All heights are below the centre of a 32 mm ball.
- Closes the lower end of a ball valve on a gas line and joins the valve to the nipple beneath.
- Valve body: internal thread M35 x 1.5 from 7 to 18 mm; end face at 18.8 mm, 42 mm outside.
- Gasket 38.5 x 35.3 x 1 mm, between the cap and the body's ledge at 18 mm. Tightening home closes a gap of 0.2 mm.
- Seat ring, 28 mm outside: its back rests at 14.5 mm, its front lies at 10.5 mm.
- Nipple G3/4: its end lies at 24 mm, under a copper ring 24 mm across and 2 mm thick. It is tightened to 60 N m, 7.6 kN.
- A probe 19.5 mm across passes through.
- 25 bar, 37.5 bar in the test, gas up to 150 °C; 3,000 a year.

Two threads, a seat pocket and a spanner hold have to share one short piece. I cast it in 316 by lost wax, with 0.6 mm of stock where it is turned. The 30 mm hexagon is used as cast, which saves milling it from 42 mm bar.

The port's floor lies at 22 mm, so the copper ring takes the nipple's load. That 7.6 kN pulls on the hexagon round the thread, where about 223 mm² remain: 34 MPa. The wall there is thinnest at the flats, 1.8 mm.

The rim is 42 mm across, like the body, and stops on its end face, so the squeeze on gasket and seats is set by metal. The pocket is 28.1 mm wide and opens with a bevel that leads the seat in. The 20.5 mm bore clears the probe by 0.5 mm all round. A relief behind the M35 thread lets the cap screw fully home.

CAD program (OpenSCAD, mm):

```openscad
// Valve cap.

$fn = 96;

eps = 0.01;
STOCK = 0.6;  // on the machined faces of castings
PORT_M = 26.44;
CAP_M = 35;
BORE = 20.5;
SEAT_D = 28;
SEAT_FACE = 10.5;
SEAT_BACK = 14.5;
PORT_CORE = 24.5;
PORT_DEPTH = 14;
PORT_THREAD_L = 11.2;
VALVE_AF = 30;
VALVE_HEX_D = 33;
BAND_D = 42;
SPLIT_Z = -19;
CAP_RIM = -23;
CAP_HEX = -26;
CAP_END = -36;
CAP_TOP = -8;
CAP_FLOOR = CAP_END + PORT_DEPTH;
CAP_IN = [
    [PORT_M, CAP_END - eps], [PORT_M, CAP_END + PORT_THREAD_L],
    [PORT_CORE, CAP_END + PORT_THREAD_L], [PORT_CORE, CAP_FLOOR],
    [BORE, CAP_FLOOR], [BORE, -SEAT_BACK],
    [SEAT_D + 0.1, -SEAT_BACK], [SEAT_D + 0.1, -SEAT_FACE],
    [SEAT_D + 2.5, CAP_TOP], [SEAT_D + 2.5, CAP_TOP + eps]
];
CAP_RELIEF = [[CAP_M - 2, SPLIT_Z - eps], [CAP_M - 2, SPLIT_Z + 2.5]];
CAP_OUT = [[CAP_M, SPLIT_Z + 2.5], [CAP_M, CAP_TOP - 1], [CAP_M - 2, CAP_TOP]];

// Revolves [diameter, z] steps about z.
module turned(steps) {
    rotate_extrude()
        polygon(concat(
            [[0, steps[0][1]]],
            [for (s = steps) [s[0] / 2, s[1]]],
            [[0, steps[len(steps) - 1][1]]]
        ));
}

module rod(d, z0, z1) {
    translate([0, 0, z0])
        cylinder(d = d, h = z1 - z0);
}

module hexagon(flats, z0, z1, turn = 0) {
    translate([0, 0, z0])
        rotate(turn)
            cylinder(d = flats / cos(30), h = z1 - z0, $fn = 6);
}

module hex_end() {
    intersection() {
        rod(VALVE_HEX_D, CAP_END, CAP_HEX + eps);
        hexagon(VALVE_AF, CAP_END - 1, CAP_HEX + 1, turn = 30);
    }
}

module band() {
    intersection() {
        turned([
            [VALVE_HEX_D + 1, CAP_HEX],
            [BAND_D + 2 * STOCK, CAP_RIM],
            [BAND_D + 2 * STOCK, SPLIT_Z + STOCK]
        ]);
        rod(BAND_D, CAP_END, SPLIT_Z);
    }
}

difference() {
    union() {
        hex_end();
        band();
        turned(concat(CAP_RELIEF, CAP_OUT));
    }
    turned(CAP_IN);
}
```
